A small quadcopter flies indoors near walls and people. Each of its four motors needs a bumper that meets a wall before the propeller does.

- Datum: the motor's axis, x pointing away from the aircraft's middle.
- Propeller: 230 mm across, about 40 mm above the motor's foot.
- The bumper goes between the motor's foot, 27 mm across, and a 3 mm thick frame arm, 30 mm wide.
- Two M3 × 12 screws come up through the arm, 19 mm apart along x. The motor's threads are 5 mm deep.
- The aircraft weighs 2 kg, so every gram counts.
- The side toward the aircraft's body needs no cover.

Eight are needed a year.

Weight and toughness lead to a flat plastic outline: acetal sheet, laser-cut, with the two screw holes drilled. Acetal gives in a knock and springs back.

The rim is an arc of 150 mm radius, 6 mm wide. Its inner edge stays 32 mm outside the propeller's tip, so it can bend inward before the wall reaches a blade. It spans 124°, centred on the outward direction, and leaves the body's side open. Three 5 mm spokes, one in the middle and one near each end, tie it to a 32 mm hub under the motor.

The sheet is 6 mm thick. With the 3 mm arm, that leaves 3 mm of screw in the motor's thread. One guard weighs about 40 g.

The rim lies in the plane of the motor's foot, below the blades. It fends off walls, but does not keep fingers out from above, nor from the side: the blades turn about 40 mm higher than the rim, and a hand passes between. A post or an arm also fits between two neighbouring guards, whose rims end about 170 mm apart. So the aircraft must fly out of reach of people and clear of posts, and nobody may reach for it until its propellers stand still.

CAD program (CadQuery, mm):

```python
"""Propeller guard. Lies between the frame's arm and the motor; x points outward."""

import math

import cadquery as cq

CLEAR = {2: 2.4, 2.5: 2.9, 3: 3.4, 4: 4.5, 5: 5.5, 6: 6.6, 8: 9, 10: 11}  # clearance holes
GUARD_T = 6
GUARD_R = 150


def both(v):
    return (-v, v)


def polar(r, angle):
    a = math.radians(angle)
    return (r * math.cos(a), r * math.sin(a))


def end_tip(angle, reach):
    """Tip of the guard's round end, reach beyond the arc's end along its tangent."""
    x, y = polar(GUARD_R, angle)
    dx, dy = polar(reach, angle + 90)
    return (x + dx, y + dy)


MOTOR_SCREWS = [(x, 0) for x in both(9.5)]

guard = (
    cq.Workplane("XY")
    .moveTo(*polar(GUARD_R + 3, -62))
    .threePointArc((GUARD_R + 3, 0), polar(GUARD_R + 3, 62))
    .threePointArc(end_tip(62, 3), polar(GUARD_R - 3, 62))
    .threePointArc((GUARD_R - 3, 0), polar(GUARD_R - 3, -62))
    .threePointArc(end_tip(-62, -3), polar(GUARD_R + 3, -62))
    .close()
    .extrude(GUARD_T)
)
guard = guard.union(cq.Workplane("XY").circle(16).extrude(GUARD_T))

spoke = cq.Workplane("XY").center(GUARD_R / 2, 0).slot2D(GUARD_R + 5, 5).extrude(GUARD_T)
for a in (-58, 0, 58):
    guard = guard.union(spoke.rotate((0, 0, 0), (0, 0, 1), a))

guard = (
    guard.faces(">Z")
    .workplane(origin=(0, 0, 0))
    .pushPoints(MOTOR_SCREWS)
    .hole(CLEAR[3])
)

result = guard
```
